- Tightens the end of a tie rod in an air cylinder's cap, and offers the thread for the customer's mounting screw.
- Datum: the nut's seat, at the bottom of a 10 mm bore. The cap's mounting face is 22 mm above it, and a foot must lie flat there.
- Below the seat is a 6.2 mm hole, from which an M6 tie rod comes up 7 mm.
- From above, an M6 screw comes down to 8 mm from the seat at the lowest.
- The seat is cast aluminium that yields at 160 MPa.
- Tightened with 6 N m, which gives 5 kN. The mounting screw is tightened with 5 N m.
- Needed: 40,000 a year.

A spanner can't reach round a nut in a 10 mm bore, so the drive has to be inside. The nut is a plain cylinder with a hexagon socket for a 6 mm key. The socket measures 6.1 mm across flats, so the M6 screw also passes through it.

At 40,000 a year it is cold headed from C10C, pierced, tapped and zinc plated.

The diameter of 9.8 mm nearly fills the bore, and the edges are broken by only 0.2 mm. That keeps 39 mm² of seat and 128 MPa on the aluminium. A length of 20 mm stays 2 mm below the mounting face.

The socket is 3.5 mm deep, which leaves 16.5 mm of thread: 7 mm for the tie rod, 1 mm of gap and up to 8.5 mm for the screw.

The model, in CadQuery:

```python
"""Sleeve nut."""

import math

import cadquery as cq

SEAT_EDGE = 0.2  # on faces that bear a thread's preload
TIE_THREAD_D = 6
NUT_BORE_D = 10
SLEEVE_NUT_D, SLEEVE_NUT_L = NUT_BORE_D - 0.2, 20
SOCKET_AF, SOCKET_DEPTH = 6.1, 3.5  # for a 6 mm key to ISO 2936


def hexagon(across_flats, z):
    across_corners = across_flats / math.cos(math.pi / 6)
    return cq.Workplane("XY", origin=(0, 0, z)).polygon(6, across_corners)


nut = (
    cq.Workplane("XY")
    .circle(SLEEVE_NUT_D / 2)
    .extrude(SLEEVE_NUT_L)
    .edges("%CIRCLE")
    .chamfer(SEAT_EDGE)
    .cut(hexagon(SOCKET_AF, SLEEVE_NUT_L).extrude(-SOCKET_DEPTH))
    .faces("<Z")
    .workplane()
    .hole(TIE_THREAD_D)
)

result = nut
```
